The sheet-steel skin round a delivery robot's base is screwed down at front and back only, so partway along each side it needs a small rest that sets it on the chassis' upturned rim. Measured from the skin's inner face, the rim starts 2.8 mm in and is 3 mm thick, and its flat top is the height datum; when the skin is fitted it may shift 2 mm either way. Each rest takes up to 60 N, half the skin's weight doubled for bumps, and 400 are needed a year.

This is an angle with one fold, in 2 mm DC01 steel, 20 mm wide. The upright leg is 23 mm high, which gives enough flat for spot welds to the thin skin. The weld leaves no screw head outside.

The foot reaches 12 mm in from the skin. With the 2 mm of shift the rim lies anywhere from 0.8 to 7.8 mm in, so it always stays under the foot. No hole or screw ties the two together, and the skin can find its place before its end screws are tightened.

With the load at most 7.8 mm from the skin, 60 N x 7.8 mm over 20 x 2² / 6 mm³ gives 35 MPa, so a rib or a thicker gauge isn't needed.

CAD program (CadQuery, mm):

```python
"""Shell rest."""

import cadquery as cq

MEDIUM = 2
LUG_LEG = 23
REST_W = 20
REST_LEG = 12

# Section of folded sheet
rest = (
    cq.Workplane("YZ")
    .moveTo(-REST_LEG, 0)
    .lineTo(-2 * MEDIUM, 0)
    .tangentArcPoint((0, 2 * MEDIUM), relative=False)
    .lineTo(0, LUG_LEG)
    .lineTo(-MEDIUM, LUG_LEG)
    .lineTo(-MEDIUM, 2 * MEDIUM)
    .tangentArcPoint((-2 * MEDIUM, MEDIUM), relative=False)
    .lineTo(-REST_LEG, MEDIUM)
    .close()
    .extrude(REST_W / 2, both=True)
)

result = rest
```
